Upper half of the clamp that holds a drone's rotor motor on its arm. Datum: the tube's axis, under the motor; x runs outward, z up.
- Arm: aluminium tube, 45 × 1.5 mm.
- Lower half: its face is at z −1. M5 screws at x ±30, y ±31 come up to z 10, each pulling with about 2 kN.
- Motor foot at z 49: M5 threads at x ±21.5, y ±17.5, and a 32 mm bore to centre on. A screw head, 10.5 mm across, ends 1 mm above the foot's face.
- The motor's leads come down through a 13 × 22 mm window at x −32 and leave inward.
- Side covers: M4 screws at x −31 and 43, z 28, on both sides.
- A lamp is glued to the outer end; its lead runs inward.
- Load: 230 N of lift, 11 N m of torque.
- 12,000 a year.

The lift is small beside the clamp: four screws press about 8 kN onto a wall of 1.5 mm. The saddle therefore has to spread that force along the tube.

It is an open box, die-cast in A380, 94 × 56.6 mm, with a 4 mm roof and walls. Without more support the tube would touch only the end walls, 90 mm apart. Two cradles inside, 14.5 mm either side of the motor's axis, share the load. They are 4 mm thick at the roof and thin toward the mouth with the draft.

The mouth stops at z 1, which leaves 2 mm between the halves, so the halves grip the tube and not each other. A low ring on the roof centres the motor, and its 25 mm hole clears the screw head. Openings in roof, inner end, cradles and outer end let the leads through. Bosses for the clamp screws and lands for the cover screws are cast in, then drilled and tapped in a jig. It is powder-painted.

The model, in CadQuery:

```python
"""Motor saddle."""

from math import radians, tan
import cadquery as cq

SIDES = (1, -1)
CAST_DRAFT = 1.5
CORE_DRAFT = 2
CLEARANCE_HOLE = {3: 3.4, 4: 4.5, 5: 5.5, 6: 6.6, 8: 8.2}
TUBE_D = 45
CLAMP_SCREWS = (30, 31)
CLAMP_GAP = 1
SADDLE_X, SADDLE_LENGTH, SADDLE_W, SADDLE_TOP, SADDLE_DECK = 3, 94, 56.6, 49, 4
CRADLE_X, CRADLE_T = 14.5, 4  # the saddle's cradles spread the clamp's force over the thin tube; the clamp screws are tightened to 2 N m
MOTOR_SCREWS, PHASE_X, PHASE_WINDOW = (21.5, 17.5), -32, (13, 22)
COVER_SCREW_XS, COVER_SCREW_Z = (-31, 43), 28
LAMP_LEAD_Z = 30
BEARING = (15, 32, 9)


def lean(height, draft):
    return abs(height) * tan(radians(draft))


def corners(half):
    return [(a * half[0], b * half[1]) for a in SIDES for b in SIDES]


def whole_outline(half):
    return [*half, *((-x, y) for x, y in reversed(half))]


def peg(d, z0, z1, draft=0):
    """A round boss or core pin, d across at z0 and narrowing toward z1."""
    points = [(0, z0), (d / 2, z0), (d / 2 - lean(z1 - z0, draft), z1), (0, z1)]
    return cq.Workplane("XZ").polyline(points).close().revolve(360, (0, 0), (0, 1))


def pad(size, r, z0, z1, draft=0):
    """A block with round corners, of that size at z0 and narrowing toward z1."""
    sketch = cq.Sketch().rect(*size)
    if r:
        sketch = sketch.vertices().fillet(r)
    block = cq.Workplane("XY").placeSketch(sketch).extrude(abs(z1 - z0), taper=draft)
    if z1 < z0:
        block = block.mirror("XY")
    return block.translate((0, 0, z0))


def across(points, half, r):
    """An outline on the YZ plane, run out to both sides."""
    sketch = cq.Sketch().polygon([*points, points[0]]).vertices().fillet(r)
    return cq.Workplane("YZ").placeSketch(sketch).extrude(half, both=True)


def placed(tool, points):
    """A copy of the tool at each point."""
    shape = tool.val()
    return cq.Workplane("XY").pushPoints(points).eachpoint(lambda loc: shape.moved(loc))


def saddle_body(inset=0):
    size = (SADDLE_LENGTH - 2 * inset, SADDLE_W - 2 * inset)
    return pad(size, 3, CLAMP_GAP - bool(inset), SADDLE_TOP - inset, CAST_DRAFT).translate((SADDLE_X, 0, 0))


ceiling = SADDLE_TOP - SADDLE_DECK
cradles = [(s * CRADLE_X, 0) for s in SIDES]
lands = [(x, s * 23.5) for x in COVER_SCREW_XS for s in SIDES]

result = (
    saddle_body()
    .union(placed(pad((11, 15), 5, CLAMP_GAP, 12, CORE_DRAFT), corners((CLAMP_SCREWS[0], CLAMP_SCREWS[1] - 2))))
    .cut(saddle_body(SADDLE_DECK))
    .union(placed(pad((CRADLE_T, SADDLE_W - SADDLE_DECK), 0, ceiling, CLAMP_GAP, 1), cradles))
    .union(placed(pad((9, 6), 2, ceiling + 1, COVER_SCREW_Z - 5, CORE_DRAFT), lands))  # lands for the cover screws
    .union(peg(BEARING[1] - 0.3, SADDLE_TOP, SADDLE_TOP + 2, 10))  # pilot for the motor
    .cut(peg(25, SADDLE_TOP + 2, ceiling, 3))
    .cut(pad(PHASE_WINDOW, 4, SADDLE_TOP, ceiling, 4).translate((PHASE_X, 0, 0)))
    .cut(cq.Workplane("YZ").circle(TUBE_D / 2).extrude(100, both=True))
    .cut(across(whole_outline([(13, 10), (12, 41)]), 5, 3).translate((-42, 0, 0)))  # for the phase leads
    .cut(placed(across(whole_outline([(5, 10), (4, LAMP_LEAD_Z + 5)]), 5, 2), [(48, 0), *cradles]))  # for the lamp's lead
    .cut(placed(peg(CLEARANCE_HOLE[5], ceiling, SADDLE_TOP), corners(MOTOR_SCREWS)))
    .cut(placed(peg(5, 0, 13), corners(CLAMP_SCREWS)))
    .cut(
        cq.Workplane("XZ")
        .pushPoints([(x, COVER_SCREW_Z) for x in COVER_SCREW_XS])
        .circle(2)
        .extrude(100, both=True)
    )
)
```
